A hollow shaft joins motor, brake and gear input in a robot joint, at up to 2,420 rpm and 5 Nm. Positions are along its axis from the front bearing's rear face, plus toward the gear. Two bearings, 25 x 37 x 7, sit at 0 to 7 and -52 to -45. The gear's wave generator, bore 22, sits at 30.5 to 45; seals run on 25 mm at 9 to 13 and on 22 mm at 46 to 50. The motor's rotor, bore 30, lies from -38 to -6. The brake disc, bore 24, reaches from -52 to -69 and an encoder ring, bore 24, on to -72. There the rear end also holds a bearing, 15 x 21 x 4, for a 16 mm cable tube that passes right through. The next part begins at 50.2. 40 a year.

Everything is threaded on from the ends, so the diameters step down both ways from a 33 mm collar, against which the motor's rotor stops: 30, 25 and 24 mm to the rear, 25 and 22 mm to the front. The bearings stop on 29 mm shoulders.

The 18 mm bore leaves 1 mm round the cable tube. The thinnest wall that carries torque is then 2 mm, under the wave generator, where 5 Nm gives about 4 MPa of shear. Fits matter more than strength: wave generator and brake disc are pressed on seats 0.03 mm over size, and the bearing journals are 25.01 mm.

C45 bar is turned from both ends and drilled through, and the seats are ground in one holding so that they run true to each other. A pocket of 20.98 mm, 4 mm deep, takes the small bearing.

The two seals need hard, unmarked tracks. Untreated C45 has about 200 HB, where a lip at 3 m/s needs 45 HRC: it would wear a groove and let the gear's grease past. So the shaft is induction hardened from 8 to 14 and from 45.5 to its front end, tempered to 50 to 55 HRC, and only then ground, on the tracks without lead. The 2 mm wall at the front end may harden right through, which does no harm, as no torque passes there. If the tracks were as thick as the press seats behind them, the front bearing and the wave generator would score them on their way on. So the shaft is 24.95 mm from 8 to 30, and 21.95 mm from 45.5 to its front end, each 0.05 mm under the bore that passes over it, and a taper 0.5 mm long leads up to each seat.

The part in FreeCAD (millimetres):

```python
"""Large rotor shaft. From the top: hub seal, wave generator, front bearing, the rotor's collar, rear bearing, brake disc and encoder ring. Its lower end holds the cable tube's bearing.
+z points to the gear; z = 0 lies 22 in front of the front bearing's rear face, so a height here is the brief's position less 22."""

import FreeCAD as App
import Part
from FreeCAD import Vector

RING_PROUD = 8
SPLINE_FLANGE = 4
SHIELD_T = 4
SPIGOT_H = 2
BEARING_ID = 25
BEARING_W = 7
TUBE_BEARING_OD = 21
TUBE_BEARING_W = 4
SHAFT_BORE = 18
ROTOR_SEAT = 30
ROTOR_COLLAR = 33
WAVE_SEAT = 22
BRAKE_SEAT = 24
BRAKE_T = 14
JOURNAL = BEARING_ID + 0.01
PRESS = 0.03
SLIP = 0.04
TRACK_UNDER = 0.05  # the seals' hardened tracks are so much under size that the front bearing and the wave generator pass without scoring them

# The joint's sizes, with the heights of its stack: z = 0 is the mouth of the link that houses it, +z its output.
ring_h = 20
spline_h = 18
stator_h = 42
ring_low = RING_PROUD - ring_h
shield_low = ring_low - SPLINE_FLANGE - SHIELD_T
spline_top = RING_PROUD + spline_h
front = shield_low - SPIGOT_H
stator_low = front - 1 - stator_h
wall_top = stator_low - 2
back = wall_top - BEARING_W - 2
brake_low = back - BRAKE_T


def turned(*profile):
    """Revolves a profile of (diameter, height) about the z axis."""
    points = [Vector(d / 2, 0, z) for d, z in profile]
    half = Part.Face(Part.makePolygon(points + points[:1]))
    return half.revolve(Vector(0, 0, 0), Vector(0, 0, 1), 360)


wave, top, collar = RING_PROUD + 0.5, spline_top + 1.5, stator_low + stator_h - 5
low, rear = brake_low - TUBE_BEARING_W, wall_top - BEARING_W + 1
pocket = TUBE_BEARING_OD - 0.02
wave_end, bearing_end = spline_top - 3, front + BEARING_W

shaft = turned(
    (SHAFT_BORE, top), (WAVE_SEAT - 1, top), (WAVE_SEAT - TRACK_UNDER, top - 0.5), (WAVE_SEAT - TRACK_UNDER, wave_end + 0.5), (WAVE_SEAT + PRESS, wave_end), (WAVE_SEAT + PRESS, wave),
    (BEARING_ID - 1, wave), (BEARING_ID - TRACK_UNDER, wave - 0.5), (BEARING_ID - TRACK_UNDER, bearing_end + 1), (JOURNAL, bearing_end + 0.5),
    (JOURNAL, front), (ROTOR_SEAT - 1, front), (ROTOR_SEAT - 1, collar + 3), (ROTOR_COLLAR, collar + 3), (ROTOR_COLLAR, collar),
    (ROTOR_SEAT, collar), (ROTOR_SEAT, wall_top + 0.5), (ROTOR_SEAT - 1, wall_top), (JOURNAL, wall_top),
    (JOURNAL, rear), (BRAKE_SEAT + PRESS, rear - 0.5), (BRAKE_SEAT + PRESS, brake_low + 1), (BRAKE_SEAT - SLIP, brake_low + 1), (BRAKE_SEAT - SLIP, low + 0.3),
    (BRAKE_SEAT - 0.6, low), (pocket + 0.6, low), (pocket, low + 0.3), (pocket, brake_low), (SHAFT_BORE, brake_low))

result = shaft
Part.show(result)
```
